When a drone's arms are folded for the road, each arm is held by a part on its neighbour's hinge. That part is wanted here. Origin: the middle of its mounting bolt, whose axis is y.

- The hinge offers a lug from y = -15 to +15 with a hole for an M4 bolt. A flat on the lug, 14 mm wide at x = 8, can stop rotation.
- The folded arm is a lacquered carbon tube, 35 mm across. It runs along z, with its axis at x = 57, and arrives along -x.
- It must go in and come out by hand, without tools or loose pieces. A pull of 25 to 50 N on the tube should free it.
- It must hold while the pickup shakes, and survive thousands of cycles in sun and chemical mist.
- 12,000 a year.

A snap fit needs no loose pieces, so the part is a pair of sprung jaws on a fork. Glass-filled nylon, PA6-GF30, gives thin fingers enough stiffness, and moulding makes jaws and fork in one.

The jaws reach 7.5 mm past the tube's middle, where the throat is 31.5 mm wide. Each finger therefore opens by 1.75 mm. It is 3.6 mm thick and bends over about 28 mm, so the strain is roughly 3 x 3.6 x 1.75 / (2 x 28²) = 1.2%. I estimate some 37 N on the tube for release, to be tested. The jaw's radius is 0.06 mm under the tube's, so the tube does not rattle. Flared tips guide it in.

Two cheeks, 30.1 mm apart, straddle the lug. The web between them bears on its flat, so one bolt is enough. A thin middle rib divides the window in the neck. The clip is 14 mm wide and drafted from its mid-plane, to be moulded on its side with the melt running along the fingers.

The part in build123d (millimetres):

```python
"""Stowage clip."""

import functools
import math
from build123d import *

HINGE_R = 314  # butt face and pivot from the centre
PIVOT_Y = -25  # the pivot stands beside the tube
FOLD = 113  # every arm folds clockwise
DRAFT = 1
FINE_DRAFT = 0.6
M4_CLEAR = 4.5
RIB = 2
OUTER_TUBE = 35
CLIP_AT, CLIP_LUG, CLIP_KEY, CLIP_W, CLIP_T, CLIP_HOOK = (-4, 32), 15, 8, 14, 3.6, 7.5
CLIP_GRIP, CLIP_LEAD = 0.06, (12, 5)  # the jaws' radius is so much under the tube's; the lead-in: long, high
CLIP_FINGER = 3.6
CLIP_NECK = 9
CLIP_ANGLE = 150 - FOLD  # square to the neighbour's folded tube


def tan(degrees):
    return math.tan(math.radians(degrees))


def turned(angle, along, across=0):
    c, s = math.cos(math.radians(angle)), math.sin(math.radians(angle))
    return along * c - across * s, along * s + across * c


def inset(points, by):
    """An anticlockwise polygon with all its edges moved inward."""
    out = []
    for a, b, c in zip([points[-1], *points], points, [*points[1:], points[0]]):
        m, n = (Vector(p[1] - q[1], q[0] - p[0]).normalized() for p, q in ((a, b), (b, c)))
        shift = (m + n) * (by / (1 + m.dot(n)))
        out.append((b[0] + shift.X, b[1] + shift.Y))
    return out


def faceted(rings):
    """A solid of plane facets through polygons (points, z) whose edges are parallel."""
    rings = [[Vector(x, y, z) for x, y in points] for points, z in rings]
    sides = [[a[i - 1], a[i], b[i], b[i - 1]] for a, b in zip(rings, rings[1:]) for i in range(len(a))]
    return Solid(Shell([Face(Wire.make_polygon(corners)) for corners in (rings[0][::-1], *sides, rings[-1])])).fix()


def stepped(outline, steps):
    """An outline, moved inward by so much at each height."""
    return faceted([(inset(outline, by), z) for by, z in sorted(steps, key=lambda step: step[1])])


def rib(a, b, z0, z1, t=RIB, draft=FINE_DRAFT):
    """A drafted upright wall from a to b, t thick at its root z0."""
    angle, length = math.degrees(math.atan2(b[1] - a[1], b[0] - a[0])), math.dist(a, b)
    plan = [(a[0] + x, a[1] + y) for x, y in (turned(angle, u, v) for u, v in ((0, -t / 2), (length, -t / 2), (length, t / 2), (0, t / 2)))]
    return stepped(plan, ((0, z0), (abs(z1 - z0) * tan(draft), z1)))


FOLDED = Pos(HINGE_R, PIVOT_Y) * Rot(0, 0, -FOLD) * Pos(0, -PIVOT_Y)  # the outer half's butt, seen from its arm
_NEIGHBOUR = (Rot(0, 0, 60) * FOLDED).position
CLIP_REACH = (_NEIGHBOUR - Vector(HINGE_R + CLIP_AT[0], CLIP_AT[1])).dot(Vector(*turned(CLIP_ANGLE, 1)))


def clip_profile(less):
    """The clip's outline and its window, with all walls thinner by less on either side."""
    s, jaw, fork, web, (long, high) = CLIP_REACH - CLIP_GRIP, OUTER_TUBE / 2 - CLIP_GRIP, CLIP_LUG + 0.05, CLIP_KEY + CLIP_T, CLIP_LEAD
    r, back = jaw + less, jaw + CLIP_FINGER - less
    neck, (cos, sin) = s - jaw - CLIP_FINGER, turned(math.degrees(math.acos(CLIP_HOOK / jaw)), 1)
    hook, heel, root = (s + r * cos, r * sin), (s + back * cos, back * sin), (s - math.sqrt(back ** 2 - CLIP_NECK ** 2), CLIP_NECK)
    with BuildSketch() as profile:
        with BuildLine():
            RadiusArc((s - r, 0), hook, r)
            tip = hook[0] + long - less
            Polyline(hook, (hook[0] + 1, hook[1]), (tip + 1, hook[1] + high), (tip - 0.2, heel[1] + high - 0.6), heel)  # the lead-in
            RadiusArc(heel, root, -back)
            Polyline(root, (neck - 3, CLIP_NECK - less), (web + 2, fork + CLIP_T - less), (less - 6, fork + CLIP_T - less), (less - 6, fork + less),
                     (CLIP_KEY + less, fork + less), (CLIP_KEY + less, 0), (s - r, 0))
        make_face()
        mirror(about=Plane.XZ)
    with BuildSketch() as window:
        half = [(web, fork), (neck - 3, CLIP_NECK - 3.2), (neck, CLIP_NECK - 3.2)]
        Polygon(*inset([*((x, -y) for x, y in half), *reversed(half)], -less), align=None)
        fillet(window.vertices(), 1.2)
    return profile.sketch, window.sketch


@functools.cache
def stowage_clip_moulding():
    """Lying on its side: x toward the neighbour's tube, y along its bolt."""
    middle, face = clip_profile(0), [Pos(0, 0, CLIP_W / 2) * sketch for sketch in clip_profile(CLIP_W / 2 * tan(DRAFT))]
    with BuildPart() as clip:
        loft([middle[0], face[0]], ruled=True)
        loft([middle[1], face[1]], ruled=True, mode=Mode.SUBTRACT)
        window = middle[1].bounding_box()
        add(rib((window.min.X - 1, 0), (window.max.X + 1, 0), 0, CLIP_W / 2, 2.4, DRAFT))
        mirror(about=Plane.XY)
    return clip.part


with BuildPart() as clip:
    add(stowage_clip_moulding())
    Cylinder(M4_CLEAR / 2, 4 * CLIP_LUG, rotation=(90, 0, 0), mode=Mode.SUBTRACT)

result = clip.part
```
